On an arm splint, a padded trough holds the upper arm. This part links the trough's bracket to the elbow fork, and moves to the fork's opposite face when the splint is set for the other arm.

In the fork's plane, x runs along the arm from the shoulder and y outward:
- The fork's flat faces, 36 mm apart, start at x = 283. Through holes: 6.6 mm at (290, -28) for a hand knob's M6 stud, and 4.1 mm at (309, -22) for locating.
- The bracket's top flange spans x = 186 to 236, with M5 threads at (197, -47) and (225, -47).
- Keep clear, on both faces: a lock of 8.1 mm radius at (312, -48), and a knob of 11 mm radius that travels along y = 0 below x = 220.
- The arm puts 36 N on the trough at (205, -172).
- Wiped with disinfectant; 150 a year.

It must work on either face, so it is a flat plate with no bends: it moves straight across to the other face, without being turned over.

The trough hangs far to the side, so its 36 N mainly twists the plate, with about 4.8 N·m. At the narrowest place, 34 mm wide, a thickness of 5 mm sees about 19 MPa in shear. Strength would allow less, but twist grows with the cube of thinness and the patient's arm would feel it.

The outline steps round its neighbours. Below x = 242 it stays at y = -22 or less, 11 mm clear of the travelling knob. Near the elbow its edge draws back to y = -37, about 3 mm from the lock.

An M6 thread takes the knob, so no loose nut is needed. A pressed 4 mm dowel, 20 mm away, stops the plate from turning. The bracket's screws pass through two 5.5 mm holes.

Stainless plate is laser-cut, drilled in a jig and tumbled. It needs no paint.

CAD program (build123d, mm):

```python
"""Trough carrier. It keeps clear of the lock and the travelling knob on either face of the fork."""

from build123d import *

STOP_PIN = 6
FORK_INNER = -38
FORK_DOWEL = (318, 1)
CARRIER_THICK, CARRIER_FROM, CARRIER_OUTER, CARRIER_INNER, BRACKET_KNOB, BRACKET_DOWEL = 5, 262, 6, -56, (290, -28), (309, -22)
BRACKET_FROM = 186
BRACKET_TO = 236
BRACKET_OUTER = -22
BRACKET_PITCH = 28
BRACKET_SCREW_Y = -47
BRACKET_X = (BRACKET_FROM + BRACKET_TO) / 2
BRACKET_SCREWS = [BRACKET_X + k * BRACKET_PITCH / 2 for k in (-1, 1)]
SLIDER_TO = FORK_DOWEL[0] - STOP_PIN / 2
CLEAR = {2: 2.4, 3: 3.4, 4: 4.5, 5: 5.5, 6: 6.6, 8: 9, 10: 11}
DOWEL_FIT = 0.02
BASE = (Align.CENTER, Align.CENTER, Align.MIN)
NZ = (0, 0, -1)


def seat(at, way):
    """The place whose z axis points along way."""
    return Plane(at, z_dir=way).location


def outline(points, plane=Plane.XY, radius=0):
    """A closed outline. A point may carry its own corner radius as a third number."""
    area = sum(a[0] * b[1] - a[1] * b[0] for a, b in zip(points, [*points[1:], points[0]]))
    with BuildSketch(plane) as sketch:
        Polygon(*[p[:2] for p in points[:: 1 if area > 0 else -1]], align=None)
        for p in points:
            if r := p[2] if len(p) > 2 else radius:
                fillet(sketch.vertices().sort_by_distance((*p[:2], 0))[0], r)
    return sketch.sketch


def round_bar(at, way, d, length, mode=Mode.ADD):
    with Locations(seat(at, way)):
        Cylinder(d / 2, length, align=BASE, mode=mode)


def hole(at, way, d, depth, lead=0):
    """A hole from at along way, with a 45 degree lead-in or countersink."""
    round_bar(at, way, d, depth, Mode.SUBTRACT)
    if lead:
        with Locations(seat(at, way)):
            Cone(d / 2 + lead, d / 2, lead, align=BASE, mode=Mode.SUBTRACT)


tab, shoulder = SLIDER_TO + 3, FORK_INNER + 1
with BuildPart() as part:
    extrude(outline([(tab, CARRIER_OUTER), (CARRIER_FROM, CARRIER_OUTER), (BRACKET_TO + 6, BRACKET_OUTER), (BRACKET_FROM, BRACKET_OUTER), (BRACKET_FROM, CARRIER_INNER),
                     (tab - 24, CARRIER_INNER), (tab - 18, shoulder), (tab, shoulder)], radius=4), CARRIER_THICK, dir=NZ)
    hole((*BRACKET_KNOB, 0), NZ, 6, CARRIER_THICK)  # M6
    hole((*BRACKET_DOWEL, 0), NZ, 4 - DOWEL_FIT, CARRIER_THICK)
    for x in BRACKET_SCREWS:
        hole((x, BRACKET_SCREW_Y, 0), NZ, CLEAR[5], CARRIER_THICK)

result = part.part
```
